- Insulates a live connection bar where it runs up inside a transformer coil, and fixes the bar in its duct.
- Heights are from the coil's underside; the coil ends at 276 mm.
- The bar is 25.4 x 6.35 mm in section. Its lower end is at 10 mm and it runs out above the coil. From 291 mm up its back must stay bare for a weld.
- The duct is 9.53 mm deep, between two winding layers, the outer one pulled tight over it. Beside the bar, air rises through it.
- The bar and the nearest turns differ by up to 96 turns x 4 V = 384 V.
- A cable pulls the bar forward with 50 N, 62 mm above the coil.
- The windings average up to 190 °C. The whole coil is varnished and baked.
- One per coil, three coils per transformer, 6,000 a year.

Tape suits a bar that is wound into a coil: it follows the edges, leaves no seam, and soaks up the varnish that later locks everything together. Aramid tape goes on first as the insulation, and glass tape over it takes the pressure and rubbing of the turns.

The wall is 1.59 mm on every side, so bar and tape together are exactly as deep as the duct, 6.35 + 2 x 1.59 = 9.53 mm. The layers then clamp the bar front and rear, and that grip resists the cable's 50 N x 62 mm = 3.1 N m. Electrically the wall has plenty in hand: 384 V / 1.59 mm is about 240 V/mm. The outside is 28.6 mm wide with rounded corners, and leaves the rest of the duct to the air.

It is 286 mm long. It starts level with the coil's underside, 10 mm below the bar's end, so no bare edge faces the turns. It ends 10 mm above the coil, 5 mm short of the weld's place.

The part in build123d (millimetres):

```python
"""Start insulation. Aramid and glass tape on the start terminal's tail, as deep as the duct."""

from build123d import *

WINDOW_H = 332
LAMINATE = 3.18  # 1/8 in glass polyester
YOKE_GAP = 2  # gap left in the core's window, above the coil and the blocks that clamp its two ends
BLOCK_H = 27
COIL_H = WINDOW_H - YOKE_GAP - 2 * BLOCK_H
BAR_T = 6.35
DUCT = BAR_T + LAMINATE
STICK_OUT = 10
START_W = 25.4
START_TAPE_T = (DUCT - BAR_T) / 2

with BuildPart() as tape:
    with BuildSketch():
        RectangleRounded(START_W + 2 * START_TAPE_T, DUCT, START_TAPE_T)
        Rectangle(START_W, BAR_T, mode=Mode.SUBTRACT)
    extrude(amount=COIL_H + STICK_OUT)

result = tape.part
```
